A saw frame has a box beam, open below, between two side plates. This is the beam's rear wall.

Datum: the underside of the beam's top plate, and the line of the side plates' rear edges.

- The side plates stand 677 mm apart. Their rear edges run straight down for 123 mm, then slope down and to the rear, under a moving band.
- A lift cylinder, 90 mm in diameter, passes down through the beam. Its axis is 62 mm in front of the rear line.
- A lamp's lead, 5.7 mm in diameter, is tied along the inner face and passes behind the cylinder.
- The wall's share of the band's pull is about 9 kN of compression along its length and 0.47 kN m of bending in its own plane, compressing the lower edge.
- Joined to its neighbours along every edge but the lower one.
- 300 a year.

Compression and in-plane bending suit a plain flat wall, so it is a laser-cut rectangle of S235 with no holes or folds.

It is 677 mm long to meet both side plates and 117 mm high, which keeps its lower corners 6 mm inside the straight part of the side plates' edges. The rear seam is then straight and flush over the whole end.

The cylinder's surface comes within 17 mm of the rear line. At 8 mm thick the wall leaves a 9 mm gap; at 12 mm it would leave only 5.

Stress at the lower edge is 9,000 / (117 x 8) = 10 N/mm² from compression, plus 470,000 / (8 x 117² / 6) = 26 from bending. Together that is 36 N/mm² against a yield of 235, so a thicker wall would add only weight. The inner face is left plain, so the lamp lead's ties can stand on either side of the cylinder.

The model, in build123d:

```python
"""Beam rear, drawn where it stands in the machine: the top plate's underside is z = 1095, the side plates' rear line is y = 262, and +y is to the rear."""

from build123d import *

RIGHT_SIDE, LEFT_SIDE, BOX_T = 354, -323, 12  # inner faces of the side plates
BOX_Y1 = 262
BOX_Z0 = 968
BOX_Z1 = 1107
LUG_T = 8


def block(xs, ys, zs, mode=Mode.ADD):
    with Locations(tuple(sum(span) / 2 for span in (xs, ys, zs))):
        Box(*(abs(b - a) for a, b in (xs, ys, zs)), mode=mode)


with BuildPart() as plate:
    block((LEFT_SIDE, RIGHT_SIDE), (BOX_Y1 - LUG_T, BOX_Y1), (BOX_Z0 + 10, BOX_Z1 - BOX_T))

result = plate.part
```
